Each folding arm of a camera drone turns on a vertical pin between two chassis plates, and this part hides the upper plate and receives the pin's end. Taking the pin's axis and the plate's underside as datum, the plate is 2.6 mm thick, reaches 7 mm outboard and is 16.1 mm wide at the hull, narrowing to 14.4 mm; the hull's flat side stands 13.1 mm inboard. The pin comes up through the plate with an M2 thread that ends at z 5.4, and must be removable for service. At the rear arms a rotor tip sweeps past 12 mm from the axis, about 34 degrees aft of straight outboard. Landing loads pass from pin to plates. At four per aircraft, 120,000 are needed a year, for outdoor use.

The plates carry the arm, so this can be a light shell: PC-ABS with 1.1 mm walls, from a mould of two halves. It is 7.1 mm high and open toward the hull, where it stops 0.15 mm short of the flat side.

The plate fits inside the shell and keeps it from turning. A 6 mm boss under the roof stands on the plate. It has a 3 mm hole, 3.4 mm deep, for a brass M2 insert. A thread cut straight into the plastic would wear when the pin is taken out for service.

The outer corners have R5.5. Toward the rotor the shell then reaches about 9.5 mm from the axis, which leaves the blade tip 2.5 mm. The top edge is bevelled by about 1.5 mm, and the sides lean slightly to release from the mould.

CAD program (build123d, mm):

```python
"""Shoulder cap."""

import math
from functools import cache
from build123d import *

THIN = 1.1
DRAFT = 1.0
PLATE = 2.6
PAD_X = -13.1
CAP_PLAN = [(PAD_X + 0.15, -9.4), (8.3, -8.4, 5.5), (8.3, 8.4, 5.5), (PAD_X + 0.15, 9.4)]
CAP_HEIGHT = 7.1
INSERT = (3, 3)  # M2 x 3


def spot(u, v, w, along="z"):
    """A point of a sketch across an axis: (x, y) across z, (y, z) across x, (x, z) across y."""
    return Vector({"z": (u, v, w), "x": (w, u, v), "y": (u, w, v)}[along])


def inset(points, by):
    """The outline (u, v, corner radius) with each side moved inward."""
    flat = [Vector(p[0], p[1]) for p in points]
    hand = math.copysign(1, sum(a.cross(b).Z for a, b in zip(flat, flat[1:] + flat[:1])))
    out = []
    for k, p in enumerate(points):
        a, b = (flat[k] - flat[k - 1]).normalized(), (flat[(k + 1) % len(flat)] - flat[k]).normalized()
        moved = flat[k] + Vector(-a.Y - b.Y, a.X + b.X) * (hand * by / (1 + a.dot(b)))
        r = p[2] if len(p) > 2 else 0
        out.append((moved.X, moved.Y, r and max(r - by * math.copysign(1, hand * a.cross(b).Z), 0.15)))
    return out


def outline(points, w, along="z"):
    """A closed wire with rounded corners."""
    at, corners = [spot(p[0], p[1], w, along) for p in points], []
    for k, p in enumerate(points):
        a, b = (at[k - 1] - at[k]).normalized(), (at[(k + 1) % len(at)] - at[k]).normalized()
        r, half = p[2] if len(p) > 2 else 0, math.radians(a.get_angle(b)) / 2
        corners.append([at[k] + a * (r / math.tan(half)), at[k] + (a + b).normalized() * (r / math.sin(half) - r), at[k] + b * (r / math.tan(half))] if r else [at[k]])
    edges = []
    for corner, following in zip(corners, corners[1:] + corners[:1]):
        if len(corner) > 1:
            edges.append(Edge.make_three_point_arc(*corner))
        edges.append(Edge.make_line(corner[-1], following[0]))
    return Wire(edges)


def taper(w0, w1, draft):
    return abs(w1 - w0) * math.tan(math.radians(draft))


def prism(points, w0, w1, draft=0, along="z"):
    """The outline at w0, extruded to w1; with draft it narrows on its way."""
    if not draft:
        return Solid.extrude(Face(outline(points, w0, along)), spot(0, 0, w1 - w0, along))
    return Solid.make_loft([outline(points, w0, along), outline(inset(points, taper(w0, w1, draft)), w1, along)], ruled=True)


def level(z):
    return Plane.XY.offset(z)


def lid_form(height, wall=0.0):
    """The cap as a solid from its rim at z = 0, or with a wall the room inside it; open toward the hull."""
    plan = [(x if x > 0 else x - 6, y + math.copysign(0.28, y) * (x < 0), r) for x, y, r in inset(CAP_PLAN, 0)]
    rings = [(wall - 0.02 * bool(wall), -wall), (wall + 0.15, height - 1.5 - wall * 0.4), (wall * 0.6 + 1.6, height - wall)]
    return Solid.make_loft([outline(inset(plan, by), z) for by, z in rings], ruled=True)


def shoulder_lid(height):
    return (lid_form(height) - lid_form(height, THIN)) & prism([(CAP_PLAN[0][0], -1), (20, -1), (20, 10), (CAP_PLAN[0][0] + 0.15, 10)], -15, 15, 0, "y")


@cache
def make_shoulder_cap():
    with BuildPart() as cap:
        add(shoulder_lid(CAP_HEIGHT))
        with BuildSketch(level(PLATE)):  # the insert's boss
            Circle(INSERT[0])
        extrude(amount=CAP_HEIGHT - 0.5 - PLATE, taper=-DRAFT)
        with Locations((0, 0, PLATE)):
            Hole(INSERT[0] / 2, INSERT[1] + 0.4)
    return cap.part


result = make_shoulder_cap()
```
